- Drives the hollow input of a forearm reducer by toothed belt, while cables pass through its middle.
- Datum: the pulley's face toward the reducer.
- The reducer's input hub is 90 mm across and enters 2 mm past the datum. It has six M4 threads on an 80 mm circle.
- A cable sleeve 69 mm across runs through the centre and turns independently.
- Belt: 5 mm round-tooth (HTD) pitch, 96 teeth, 9 mm wide. The motor pulley has 35 teeth and flanges on both sides, and stands 113.9 mm away when the belt is tight.
- The motor gives 1.27 N m, 2.54 N m at peak. This pulley reaches about 2,500 rpm.
- Closed, dry housing. One per robot, 300 robots a year.

A 480 mm belt round 35 teeth at 113.9 mm centres leaves 64 teeth for this pulley, a ratio of 1.83. Peak belt pull is 2.54 / 0.0279 = 91 N, so aluminium is ample and keeps the inertia low at 2,500 rpm.

The blank is turned from 6061-T6, with a 90 mm recess 2 mm deep that centres it on the hub. The 70 mm bore clears the sleeve by 0.5 mm all round. Six 4.5 mm holes take the screws. The 64 grooves are then milled, with the blank screwed down through those same holes, and the pulley is anodised against belt wear. Both edges of each groove are rounded by 0.4 mm, as the HTD 5M form has them: sharp ones would cut into the roots of the belt's teeth.

It has no flanges, since the motor pulley's guide the belt. Its 14 mm length gives a 9 mm belt 2.5 mm to wander on each side.

The part in CadQuery (millimetres):

```python
"""Roll pulley."""

import math
import cadquery as cq

LEAD = 0.5  # lead-in chamfer of seats and pilots
CLEAR = {3: 3.4, 4: 4.5, 5: 5.5, 6: 6.6, 8: 9, 10: 11, 16: 18}

BELT_PITCH = 5
BELT_LAND = 0.57
GROOVE, GROOVE_DEPTH, GROOVE_TIP = 3.2, 2.2, 0.4  # the last rounds both edges of each groove, to spare the roots of the belt's teeth
BELTS = {4: (64, 35, 96), 5: (24, 22, 139), 6: (24, 22, 118)}  # teeth: reducer's pulley, motor's pulley, belt
INPUT_4 = 90
BORE_4 = 70
INPUT_4_PCD = 80
PULLEY_W = 11


def polar(r, degrees, u=0, v=0):
    return u + r * math.cos(math.radians(degrees)), v + r * math.sin(math.radians(degrees))


def seat(d, depth):
    """The cutter of a bore with a lead-in, upwards from z = 0."""
    profile = [(0, 0), (d / 2 + LEAD, 0), (d / 2, LEAD), (d / 2, depth), (0, depth)]
    return cq.Workplane("XZ").polyline(profile).close().revolve(360, (0, 0), (0, 1))


def pitch_radius(teeth):
    return teeth * BELT_PITCH / (2 * math.pi)


def toothed(teeth):
    """The outline of an HTD 5M pulley, with a groove on +x."""
    r, half = pitch_radius(teeth) - BELT_LAND, GROOVE / 2
    side, centre, grow = half + GROOVE_TIP, r - GROOVE_DEPTH + half, r / (r - GROOVE_TIP)
    mouth = math.sqrt((r - GROOVE_TIP) ** 2 - side ** 2)  # where the groove's wall meets its rounded edge
    tip = [(mouth, half), polar(GROOVE_TIP, -45, mouth, side), (mouth * grow, side * grow)]  # that edge, from the wall to the land

    def point(u, v, turn):
        return polar(math.hypot(u, v), math.degrees(math.atan2(v, u)) + 360 * turn / teeth)

    outline = cq.Workplane("XY").moveTo(mouth, -half)
    for k in range(teeth):
        outline = (
            outline.lineTo(*point(centre, -half, k))
            .threePointArc(point(centre - half, 0, k), point(centre, half, k))
            .lineTo(*point(mouth, half, k))
            .threePointArc(point(*tip[1], k), point(*tip[2], k))
            .threePointArc(point(r, 0, k + 0.5), point(tip[2][0], -tip[2][1], k + 1))
            .threePointArc(point(tip[1][0], -tip[1][1], k + 1), point(mouth, -half, k + 1))
        )
    return outline.close()


ROLL_PULLEY_L = PULLEY_W + 3

pulley = (
    toothed(BELTS[4][0])
    .extrude(ROLL_PULLEY_L)
    .cut(seat(INPUT_4, 2))
    .faces(">Z")
    .workplane(origin=(0, 0, 0))
    .hole(BORE_4)
    .polarArray(INPUT_4_PCD / 2, 0, 360, 6)
    .hole(CLEAR[4])
)

result = pulley
```
